Two tension springs work on the swinging feed lever of a crimping applicator: one draws the lever back, the other presses its pawl onto the strip. Both pull in the pawl's plane, which lies beside the lever, so they need a bracket to hook into.

Positions count from the lever's pivot axis and the pawl's plane, with the lever hanging straight:
- Lever: flat rear face 22 mm behind the axis, with two M4 threads 15 mm left of the plane, 47.5 and 56.5 mm below.
- Lever spring: 1.2 mm wire, hooked 42.8 mm behind and 53 mm below. It pulls mainly rearward with up to 2.2 N/mm × 24 mm = 53 N. With the lever back, 29 N of rearward pull remains.
- Pawl spring: 0.55 mm wire, hooked 39.5 mm behind and 57.8 mm below, with about 2 N.

The lever swings up to 120 times a minute in a dry workshop. We need 600 brackets a year and will pay for no press tools.

The hooks lie 15 mm to the side of the screws and some 20 mm behind the lever, which an angle of sheet metal joins with one bend. It is laser-cut from 2 mm S235, bent at an inside radius of 2 mm, tumbled and blackened. No dedicated tool is needed.

One flange lies on the lever's rear face. The other stands in the pawl's plane and reaches 24 mm back, so both springs pull without twisting the pawl sideways. The hook holes are 2 mm, with at least 2.2 mm of metal to the edges behind and below.

The spring tries to peel the flange off the lever. The weakest section is at the two 4.5 mm screw holes, where 9 mm of the 18 mm height remains: 53 × 15/(9 × 2²/6) = 130 MPa. That is below the 235 MPa at which this steel yields. Each swing takes the stress down to 29 × 15/(9 × 2²/6) = 73 MPa and back, about 30 MPa to either side of the mean. Doubled at the edges of the holes, that makes 60 MPa, against some 90 MPa that this steel bears endlessly with a laser-cut edge and such a mean load. So a plain grade will do.

The part in build123d (millimetres):

```python
"""Spring bracket."""

from build123d import *

CLEAR = {3: 3.4, 4: 4.5, 5: 5.5, 6: 6.6}
LEVER_Y = (-17.5, 22)
BRACKET_T, BRACKET_Y, BRACKET_Z = 2, 46, (-61, -43)
BRACKET_SCREWS = [(-15, -47.5), (-15, -56.5)]
LEVER_HOOK = (42.8, -53)
PAWL_HOOK = (39.5, -57.8)
HOOK_D = 2
X = Vector(1, 0, 0)
Y = Vector(0, 1, 0)
UP = (Align.CENTER, Align.CENTER, Align.MIN)
CUT = Mode.SUBTRACT


def outline(*corners, mode=Mode.ADD):
    """A polygon in the open sketch; a third number rounds that corner."""
    Polygon(*[c[:2] for c in corners], align=None, mode=mode)
    for u, v, r in (c for c in corners if len(c) == 3):
        fillet(vertices().sort_by_distance((u, v, 0))[0], r)


def at_x(points, x):
    return [(x, y, z) for y, z in points]


def bore(places, way, d, depth):
    with Locations(*[Plane(p, z_dir=way) for p in places]):
        Cylinder(d / 2, depth, align=UP, mode=CUT)


BRACKET_X = BRACKET_SCREWS[0][0] - 4.5

t, y, (z0, z1) = BRACKET_T, LEVER_Y[1], BRACKET_Z
with BuildPart() as p:
    with BuildSketch(Plane.XY.offset(z0)):
        outline((BRACKET_X, y), (t / 2, y, 2 * t), (t / 2, BRACKET_Y), (-t / 2, BRACKET_Y), (-t / 2, y + t, t), (BRACKET_X, y + t))
    extrude(amount=z1 - z0)
    with BuildSketch(Plane.YZ):
        outline((y + 3 * t, z1), (BRACKET_Y, z1 - 6, 3), (BRACKET_Y, z0), (BRACKET_Y + t, z0), (BRACKET_Y + t, z1))
    extrude(amount=t, both=True, mode=CUT)
    bore([(x, y, z) for x, z in BRACKET_SCREWS], Y, CLEAR[4], t)
    bore(at_x([LEVER_HOOK, PAWL_HOOK], -t / 2), X, HOOK_D, t)

result = p.part
```
